Design the spring that keeps a folding pliers handle shut, and also keeps it open once it has been swung round. Datum: the pivot between handle and jaw, x toward the nose, y toward the handle's back.

The handle is a channel, 8 mm inside, with 1.8 mm inside bends; the inner face of its back is at y = 5.5. A 1.5 mm rivet through the back at x = −30.8 holds the spring. Between spring and back lies another strip, whose underside is at y = 4.7 and which ends at x = −9.

The jaw's eye has a lobe. Shut, its corner bears at (1.9, 3.9); open, at (−1.9, 3.9). In between, the lobe's round reaches 4.34 mm from the pivot. The handle's own weight gives 40 N mm, and we want at least twice that holding it shut. Expect damp and lint. 300,000 a year.

Between the strip above and the lobe's corner there is 0.8 mm, so the spring is a 0.8 mm leaf of 301 strip, set with a camber and drawn as the jaw presses it flat.

It bends over the end of the other strip at x = −9. For 100 N mm on the shut handle, the corner needs 100 / 1.9 = 53 N. At the bending point, 10.9 mm back, the leaf is 7.2 mm wide: 53 × 10.9 / 0.77 = 750 MPa. The lobe's round lifts the nose another 0.44 mm; I estimate 1,150 MPa there, to be tested.

From x = −8 the leaf narrows to 4.4 mm at its nose, x = 2.3. The bending falls off in that direction, and a full-width nose would touch the channel's bends as it lifts. The tail runs to x = −35.5, behind a 1.6 mm rivet hole. The blank is stamped.

The part in FreeCAD (millimetres):

```python
"""Handle spring."""

import FreeCAD as App
import Part
from FreeCAD import Vector

PLAY = 0.1
CHANNEL_W = 8
FRAME_T = 1.2
SPRING_T = 0.8
FULCRUM_X = -9
RIVET_X = -30.8
RIVET_D = 1.5
HANDLE_SPRING_FROM, HANDLE_SPRING_TO, HANDLE_SPRING_W = -35.5, 2.3, 7.2
BACK_Y = 6.7
BEND_R = 1.8
UNDER_Y = BACK_Y - FRAME_T
BACK_FLAT = CHANNEL_W - 2 * BEND_R
CAM_CORNER = (1.9, UNDER_Y - 2 * SPRING_T)  # the handle's spring bears on one corner of the eye's lobe when shut, on the other when open


points = [
    Vector(x, CAM_CORNER[1], z)
    for x, z in [
        (HANDLE_SPRING_FROM, -HANDLE_SPRING_W / 2),
        (FULCRUM_X + 1, -HANDLE_SPRING_W / 2),
        (HANDLE_SPRING_TO, -BACK_FLAT / 2),
        (HANDLE_SPRING_TO, BACK_FLAT / 2),
        (FULCRUM_X + 1, HANDLE_SPRING_W / 2),
        (HANDLE_SPRING_FROM, HANDLE_SPRING_W / 2),
    ]
]
blade = Part.Face(Part.makePolygon(points + points[:1])).extrude(Vector(0, SPRING_T, 0))
rivet_hole = Part.makeCylinder(
    (RIVET_D + PLAY) / 2,
    SPRING_T + 2,
    Vector(RIVET_X, CAM_CORNER[1] - 1, 0),
    Vector(0, 1, 0),
)

result = blade.cut(rivet_hole)
Part.show(result)
```
